Your part is the second right leg of a toy spider. It carries nothing; it has to look like a thin, jointed, glossy spider leg and quiver when the body shakes at 200 Hz.

Datum: the pivot, on the belly's rim, 10.5 mm above the floor; x right, y to the head, z up, mm. A pin of 2.6 stands at the origin in a round recess 5.2 across. The free height is 2.55. The leg leaves at 15° toward the head, through a notch 4.6 high. The notch is 3.6 wide at the pivot and flares 7.5° to each side; its sides must stop the swing. The body's wall ends about 5 from the pivot.

The leg ahead passes over (16, 16), (28, 33) and (33, 49), at z 15.8, 22.5 and 19.8, and swings 7.5° each way about (-1.6, 7.3). Swing included, stay within x 49 and z 29, and off the floor.

A child may pull it with 70 N. One million a year.

A leg this thin has to bend rather than break, so it is one piece of black TPU, about 50 Shore D, from a polished mould.

The root is a flat eye, 4.8 across and 2.4 thick, with a 2.85 mm bore that turns freely on the pin. From it a flat bar, 3.6 mm wide and 5.3 long, runs through the notch and lands on its sides at 7.5°. Beside the bore about 4.5 mm² remains, so 70 N gives 16 MPa. TPU stretches at that but doesn't tear.

Outside, six segments with grooves between them imitate joints without any pivot. They taper from 3.9 mm to 1.6 mm. The leg climbs to about z 17.5, runs outside the leg ahead, and ends at (37.8, 40.9, 14.2), well off the floor. When the two swing toward each other, its end passes about 3 mm below the leg ahead.

The weak spot is the last segment. With a 1.3 mm waist, 70 N would make 53 MPa there, and near a tip of 1.2 mm, 62 MPa. Such TPU breaks at 40 to 50 MPa, so a tip that thin could tear off in a child's hand. This segment is therefore at least 1.6 mm thick from its groove to its rounded end, as is the waist of the segment before it, and 70 N makes 35 MPa at most. The pull still has to be tested.

The part in CadQuery (millimetres):

```python
"""Right leg 2."""

import math
import cadquery as cq

SEAM = 10.5  # height of the joint between shell and tray
PIVOTS = ((6.5, 17.2), (8.1, 9.9), (10.2, 5.1), (10.3, -1.3))
EYE_BORE = 2.85
EYE_D = 4.8
EYE_THICK = 2.4
EYE_CHAMFER = 0.25
NECK_FROM = 1.9
ROOT_WIDE, ROOT_LONG = 3.6, (3.6, 5.3, 5.5, 5.6)  # of the flat root, from its pivot through the shell's wall
KNUCKLES = (
    ((10.1, 17.4, 12.5), (13.3, 18, 13.9), (24.5, 25.7, 26.3), (26.9, 28.4, 27.7), (36, 43.2, 33), (41.2, 59.1, 30.3), (43.8, 66.8, 26.3)),
    ((12.3, 11.1, 12.5), (15.5, 11.9, 13.6), (26.7, 15.2, 23), (31.1, 18.9, 24), (43, 31.5, 26.6), (45.9, 42, 26.8), (45.9, 50.8, 24.7)),
    ((13.9, 4.7, 12.5), (16.9, 4.1, 13.6), (25, -0.7, 22.8), (28.8, -4.1, 23.4), (37.9, -17.8, 21.8), (40.8, -29.6, 12.6), (39.6, -37.3, 4.2)),
    ((14.2, -3.1, 12.5), (17.3, -4.6, 13.5), (21, -9.8, 21.6), (22.2, -16, 21.9), (23.9, -38.9, 16.2), (19.4, -48.5, 12.4), (14.1, -54.8, 9.3)),
)
NECK = (1.8, 2.2, 0.35, 2.5, 0.6, 2.6, 0)
BONES = (
    ((2.5, 3.4, 0.3, 3.6, 0.55, 3.9, 0), (3.1, 4.2, 0.3, 2.8, 0.75, 3.7, 0.8), (2.6, 3.0, 0.3, 3.2, 0.55, 3.4, 0),
     (2.8, 4.0, 0.1, 2.7, 0.55, 3.2, 0), (2.4, 3.0, 0.1, 1.8, 0.6, 2.1, 0), (1.6, 2.0, 0.14, 1.5, 0.55, 1.3, 0)),
    ((2.5, 3.4, 0.3, 3.6, 0.55, 3.9, 0), (3.1, 3.4, 0.2, 2.8, 0.62, 3.9, 0.9), (2.5, 2.7, 0.25, 2.8, 0.5, 3.0, 0),
     (2.2, 3.3, 0.1, 2.5, 0.68, 2.9, 0), (2.3, 2.6, 0.12, 1.6, 0.6, 1.8, 0.3), (1.6, 1.9, 0.14, 1.7, 0.55, 1.6, 0.1)),  # 1.6 or more up to the round tip, for a pull of 70 N
    ((2.5, 3.4, 0.3, 3.6, 0.55, 3.8, 0), (3.0, 3.5, 0.28, 3.0, 0.7, 3.8, -0.4), (2.5, 2.7, 0.25, 3.0, 0.5, 3.3, 0),
     (2.6, 3.5, 0.12, 2.5, 0.58, 2.9, 0), (2.2, 2.7, 0.1, 1.6, 0.55, 2.1, -0.2), (1.5, 1.7, 0.14, 1.5, 0.55, 1.3, -0.1)),
    ((2.5, 3.4, 0.3, 3.6, 0.55, 3.9, 0), (3.0, 3.4, 0.33, 2.9, 0.68, 3.7, -0.4), (2.6, 2.8, 0.22, 3.2, 0.5, 3.8, 0),
     (2.9, 4.0, 0.08, 2.7, 0.55, 3.4, -0.2), (2.4, 3.2, 0.16, 1.9, 0.6, 2.3, 0), (1.6, 1.9, 0.14, 1.6, 0.55, 1.3, -0.2)),
)
EASE = 0.45  # how far a bone curves into its neighbours' direction
COLLAR = 0.75  # from a collar's crest to the next groove


def limb_rings(joints, bones):
    """For each bone of a jointed limb, its sections: centre, direction, diameter. The last bone ends in a round tip."""
    ways = [(b - a).normalized() for a, b in zip(joints, joints[1:])]
    mitres = [ways[0], *((a + b).normalized() for a, b in zip(ways, ways[1:])), ways[-1]]
    limb = []
    for k, (groove, swell, swell_at, waist, waist_at, collar, bow) in enumerate(bones):
        long, last = (joints[k + 1] - joints[k]).Length, k == len(bones) - 1
        crest = 1 - (collar / 2 if last else min(COLLAR, long / 5)) / long
        keys = [(0, groove), (swell_at, swell), (waist_at, waist), (crest, collar), (1, 0.25 if last else bones[k + 1][0])]
        rows = [keys[0], (0.35 * swell_at, groove + 0.65 * (swell - groove))]
        for (t0, d0), (t1, d1) in zip(keys[1:3], keys[2:4]):
            steps = max(round((t1 - t0) * long / 1.3), 1)
            for i in range(steps):
                u = i / steps
                ease = u * u * (3 - 2 * u)
                ease = 1 - (1 - ease) * (1 - u * 0.6) if t1 == waist_at else ease * (0.4 + 0.6 * u)
                rows.append((t0 + u * (t1 - t0), d0 + ease * (d1 - d0)))
        rows += [keys[3], (crest + 0.6 * (1 - crest), collar + (0.2 if last else 0.35) * (keys[4][1] - collar)), keys[4]]
        rings = []
        for t, d in rows:
            near, far = (1 - t) ** 2, t**2
            aside = ((mitres[k] - ways[k]) * (near * t) - (mitres[k + 1] - ways[k]) * (far * (1 - t))) * (long * EASE)
            aside = aside + ways[k].cross(cq.Vector(0, 0, 1)).normalized() * (bow * 4 * t * (1 - t))
            blend = min(long, 4) / long
            way = ways[k] + (mitres[k] - ways[k]) * max(1 - t / blend, 0) + (mitres[k + 1] - ways[k]) * max(1 - (1 - t) / blend, 0)
            rings.append((joints[k] + ways[k] * (long * t) + aside, way.normalized(), d))
        limb.append(rings)
    return limb


def limb(joints, bones):
    """A knuckled limb in one piece: each bone is a loft through round sections."""
    def ring(centre, way, d):
        up = way.cross(cq.Vector(0, 0, 1)).cross(way)
        return cq.Workplane(cq.Plane(centre, up, way)).circle(d / 2).val()
    first, *rest = [cq.Solid.makeLoft([ring(*r) for r in rings]) for rings in limb_rings(joints, bones)]
    return cq.Workplane(obj=first.fuse(*rest, glue=True))


def heading(pair):
    """The direction in plan in which a right leg leaves its pivot."""
    return math.degrees(math.atan2(KNUCKLES[pair][1][1] - PIVOTS[pair][1], KNUCKLES[pair][1][0] - PIVOTS[pair][0]))


def leg_joints(pair):
    """A right leg's joints from its pivot, beginning inside the eye."""
    pivot, turn = cq.Vector(*PIVOTS[pair], SEAM), math.radians(heading(pair))
    start = cq.Vector(NECK_FROM * math.cos(turn), NECK_FROM * math.sin(turn), EYE_THICK / 2)
    return [start, *(cq.Vector(*p) - pivot for p in KNUCKLES[pair])]


def leg(pair):
    root = (  # an eye with two flat stop faces
        cq.Workplane("XY")
        .box(ROOT_LONG[pair], ROOT_WIDE, EYE_THICK, centered=(False, True, False))
        .edges("|Z and >X")
        .fillet(0.4)
        .union(cq.Workplane("XY").circle(EYE_D / 2).extrude(EYE_THICK))
        .faces("|Z")
        .edges()
        .chamfer(EYE_CHAMFER)
        .rotate((0, 0, 0), (0, 0, 1), heading(pair))
    )
    return (
        root.union(limb(leg_joints(pair), (NECK, *BONES[pair])))
        .copyWorkplane(cq.Workplane("XY", origin=(0, 0, EYE_THICK)))
        .pushPoints([(0, 0)])
        .cskHole(EYE_BORE, EYE_BORE + 2 * EYE_CHAMFER, 90, depth=2 * EYE_THICK)
    )


result = leg(1)
```
